A robot's spray boom hangs on a column that is bolted down through a hollow stainless beam, 50 mm high with 2 mm walls, and the beam must not collapse as the bolts are tightened. Counting down from the beam's top face, where the column's foot plate rests, each M6 bolt passes the upper wall, which may be opened up to 12 mm across, and the lower wall's 6.6 mm hole, with a backing plate beneath. Each bolt clamps with up to 6 kN, water can get into the beam, and 20 pieces are needed a year.

The clamping force must go from the foot plate to the lower wall without bending the upper one. A tube around the bolt carries it.

Its length is 48 mm, not the 46 mm between the walls. It passes through the upper wall, stands on the inside of the lower one and ends flush with the top face. So it can be dropped in from above after the beam is finished, and the foot plate bears on it directly.

The tube is 10 mm outside with a 7 mm bore, which lets an M6 bolt through freely. Its section is 40 mm2, so 6 kN gives 150 MPa, under the yield of stainless steel at a little over 200. The same steel as the beam avoids corrosion between the two in trapped water. Sawing to length is all the work.

The part in CadQuery (millimetres):

```python
"""Column sleeve. z = 0 is its lower end, on the inside of the beam's lower wall; the beam's top face is at z = 48."""

import cadquery as cq

BEAM_H = 50
TUBE_WALL = 2
COLUMN_SLEEVE = (10, 7, BEAM_H - TUBE_WALL)


def make_ring(outside, bore, length):
    return cq.Workplane("XY").circle(outside / 2).circle(bore / 2).extrude(length)


result = make_ring(*COLUMN_SLEEVE)
```
